This is the bottom half of a benchtop shaker's case. Datum: drive centre, underside of floor; x right, y back, z up, mm.

- Lid, 2.5 thick, meets it at z 57: 294 wide, y −206 to 142, left front 13 shorter. Six 3.5 screws at (±118, 112), (±118, 30), (±110, −150).
- Drive stands at z 32 on M4 inserts, 5 across, 8 long, at (±106, −48), (±92, 100). Its motor, 50 across at (95, 60), hangs to z 6; its bearing cups, 30 across at (0, 60) and (±62, −30), hang to z 6.9 with their screws.
- Control board at z 12, screws at x −53 and 33, y −157 and −107.
- Feet, 2.5 thick round a 7.4 bore: (±113, −120), (±113, 90).
- Rear, z 19: 8 mm socket at x −41; snap-in switch at x −66, cut-out 19.4 × 13.1, panel 1.25 to 2.

It carries 70 N. Drips that get in must leave without reaching the board. 3,000 a year.

So many posts and openings in one piece, 3,000 times a year, justify an injection mould. ABS is tough enough for 70 N on four feet.

The wall is 3 mm, and the sides lean in towards the floor, so the tub draws easily. The tall posts are hollow from below: their walls stay thin, and the case screws go up inside. The holes for the M4 inserts are 4.6 mm, because 5 mm, the inserts' own size, would leave the knurls nothing to bite. If the inserts' maker gives another size, it must go in before the mould is cut.

The rim stands 1.5 mm inside the lid's outline, so drips fall past the joint, and a lip 1.8 mm high locates the lid. Ribs 7 mm high stiffen the floor and form nine cells, each with a 5 mm drain. The front rib dams off the control board. Two parts of the floor lie outside these cells: the strip behind the rear rib, where the drive's rear edge drips, and the board's own bay. Undrained, each would hold water 7 mm deep, so each has a 5 mm drain as well, at (0, 112) and (70, −130). Five slots by the motor let heat out.

The rear has an upright bay, whose holes need a slide in the mould. Its wall thins to 1.8 mm for the snap-in switch. Pegs 2.1 mm high enter the feet and stop their screws after 0.4 mm of squeeze.

CAD program (build123d, mm):

```python
"""Lower shell. Here z = 0 is the bench, 7 below the brief's datum, the underside of the floor."""

import math
from functools import cache
from build123d import *

WIDTH, DEPTH, REAR = 294, 348, 142
FRONT = REAR - DEPTH
WAVE_X, WAVE_DEPTH, WAVE_R = (-46, -4), 13, 75
FRONT_R, REAR_R = 44, 26
BOTTOM = 7
SEAM = 64
TUB_INSET, TUB_WALL, TUB_R = 1.5, 3, 7
TUB_LEAN = (7, 10, 9, 13)  # at the floor: sides, rear, left front, right front
LIP_W, LIP_H = 1.5, 1.8
RIB_X, RIB_Y, RIB_T, RIB_H = (-35, 35), (-96, -48, 30, 100), 1.5, 7  # the first rib dams the control board's bay
VENT_AT, VENT = (80, 60), (40, 3)
DRAINS, DRAIN_D = [(x, y) for x in (-48, 0, 48) for y in (-72, 0, 82)] + [(0, 112), (70, -130)], 5  # one in each cell of the floor, one behind the rear rib and one in the board's bay
CASE_SCREWS = [(s * x, y) for x, y in ((118, 112), (118, RIB_Y[2]), (110, -150)) for s in (-1, 1)]
BASE_SCREWS, INSERT = [(s * x, y) for x, y in ((106, RIB_Y[1]), (92, RIB_Y[3])) for s in (-1, 1)], (5, 8)
INSERT_HOLE = INSERT[0] - 0.4  # gives the inserts' knurls a bite
FEET = [(x, y) for x in (-113, 113) for y in (-120, 90)]
FOOT_PEG = (7, 2.1)
BAY_X, BAY_Y, BAY_W, BAY_TOP, JACK_X, SWITCH_X, INLET_Z = -56, 127, 56, 38, -41, -66, 26
SWITCH_HOLE, SWITCH_WALL = (19.4, 13.1), 1.8  # a 21 x 15 rocker's cut-out for panels of 1.25 to 2
BOSS_DRAFT, ROOT_R, FLOOR = 1, 0.8, BOTTOM + TUB_WALL
CONTROL_AT = (-10, -132, 19)
CONTROL_SCREWS = [(x, y) for x in (-43, 43) for y in (-25, 25)]
PILOT_D = 2.3
BASE_Z = 39
UP = (Align.CENTER, Align.CENTER, Align.MIN)
FLIP = Rot(180, 0, 0)
REAR_WALL = Pos(0, BAY_Y, INLET_Z) * Rot(-90 - BOSS_DRAFT, 0, 0)


def plan(inset, z=SEAM, lean=(0, 0, 0, 0)):
    """The housing's outline, with its wavy front."""
    x, rear, left, right = WIDTH / 2 - lean[0], REAR - lean[1], FRONT + WAVE_DEPTH + lean[2], FRONT + lean[3]
    with BuildSketch(Plane.XY.offset(z)) as outline:
        with BuildLine():
            FilletPolyline((-x, rear), (-x, left), (WAVE_X[0], left), (WAVE_X[1], right), (x, right), (x, rear),
                           radius=[REAR_R, FRONT_R, WAVE_R, WAVE_R, FRONT_R, REAR_R], close=True)
        make_face()
        if inset:
            offset(amount=-inset)
    return outline.sketch.face()


def boss(d, height):
    """A drafted boss that stands on z = 0 and is d across at its end."""
    return Solid.make_cone(d / 2 + height * math.tan(math.radians(BOSS_DRAFT)), d / 2, height)


@cache
def tub_form(inset):
    """The lower shell as a solid block, or with an inset the room in it."""
    with BuildPart() as form:
        loft([plan(TUB_INSET + inset, BOTTOM, TUB_LEAN), plan(TUB_INSET + inset)], ruled=True)
        if inset:
            split(bisect_by=Plane.XY.offset(BOTTOM + inset))
        fillet(form.edges().group_by(Axis.Z)[0], TUB_R - inset)
        # An upright bay for the socket and the switch
        with BuildSketch():
            with Locations((BAY_X, BAY_Y - INLET_Z * math.tan(math.radians(BOSS_DRAFT)) + 20)):
                RectangleRounded(BAY_W + 2 * inset, 40 + 2 * inset, 2 + inset)
        extrude(amount=BAY_TOP + inset, taper=BOSS_DRAFT, mode=Mode.SUBTRACT)
    return form.part


def tub_pockets():
    """The hollows of the screw posts, the foot holes, the drains and the vents, all open downward."""
    with BuildPart() as pockets:
        for places, top, solid, hole in ((CASE_SCREWS, SEAM, TUB_WALL, 3.9), (BASE_SCREWS, BASE_Z, INSERT[1] + 2, INSERT_HOLE)):
            with Locations([(x, y, BOTTOM) for x, y in places]):
                add(boss(7.5, top - solid - BOTTOM))
                Cylinder(hole / 2, top - BOTTOM, align=UP)
        with Locations([(x, y, BOTTOM - FOOT_PEG[1]) for x, y in FEET]):
            Cone(1.45, 1.3, 12 + FOOT_PEG[1], align=UP)
        with Locations([(x, y, BOTTOM) for x, y in DRAINS]):
            add(boss(DRAIN_D, TUB_WALL))
        with BuildSketch(Pos(*VENT_AT, BOTTOM)):
            with GridLocations(0, 2.5 * VENT[1], 1, 5):
                SlotOverall(*VENT)
        extrude(amount=TUB_WALL, taper=3)
    return pockets.part


def inlet_holes():
    """For the DC socket and the rocker switch."""
    with BuildPart() as holes:
        with BuildSketch(REAR_WALL):
            with Locations((JACK_X, 0)):
                Circle(4.1)
            with Locations((SWITCH_X, 0)):
                Rectangle(*SWITCH_HOLE)
        extrude(amount=TUB_WALL, dir=(0, -1, 0))
        with BuildSketch(REAR_WALL * Pos(SWITCH_X, 0)):
            RectangleRounded(23, 17, 1)
        extrude(amount=SWITCH_WALL - TUB_WALL, taper=5)
    return holes.part


with BuildPart() as shell:
    add(tub_form(0))
    add(tub_form(TUB_WALL), mode=Mode.SUBTRACT)
    extrude(plan(TUB_INSET + TUB_WALL - LIP_W) - plan(TUB_INSET + TUB_WALL), LIP_H, dir=(0, 0, 1))
    # Floor ribs, posts and bosses
    with BuildPart(mode=Mode.PRIVATE) as ribs:
        with BuildSketch(Plane.XY.offset(BOTTOM)):
            with Locations([(0, y) for y in RIB_Y]):
                Rectangle(WIDTH, RIB_T + 0.3)
        extrude(amount=TUB_WALL + RIB_H, taper=1)
        with BuildSketch(Plane.XY.offset(BOTTOM)):
            with Locations([(x, (RIB_Y[0] + RIB_Y[-1]) / 2) for x in RIB_X]):
                Rectangle(RIB_T + 0.3, RIB_Y[-1] - RIB_Y[0])
        extrude(amount=TUB_WALL + RIB_H, taper=1)
        add(tub_form(TUB_WALL / 2), mode=Mode.INTERSECT)
    add(ribs)
    for places, top, d in ((CASE_SCREWS, SEAM, 11.5), (BASE_SCREWS, BASE_Z, 11.5), (FEET, BOTTOM + 12, 7.5)):
        with Locations([(x, y, FLOOR) for x, y in places]):
            add(boss(d, top - FLOOR))
    board_bosses = Locations([(CONTROL_AT[0] + x, CONTROL_AT[1] + y, FLOOR) for x, y in CONTROL_SCREWS])
    with board_bosses:
        add(boss(6, CONTROL_AT[2] - FLOOR))
    open_floor = plan(24, FLOOR)
    fillet([e for e in shell.edges() if open_floor.is_inside(e.center())], ROOT_R)
    with board_bosses:
        Cylinder(PILOT_D / 2, CONTROL_AT[2] - FLOOR, align=UP, mode=Mode.SUBTRACT)
    # Pegs that locate the feet and stop their screws, and the gate's pip
    with Locations([Pos(x, y, BOTTOM) * FLIP for x, y in FEET]):
        add(boss(*FOOT_PEG))
    with Locations(Pos(0, RIB_Y[1], BOTTOM) * FLIP):
        add(boss(4, FOOT_PEG[1]))
    add([tub_pockets(), inlet_holes()], mode=Mode.SUBTRACT)

result = shell.part
```
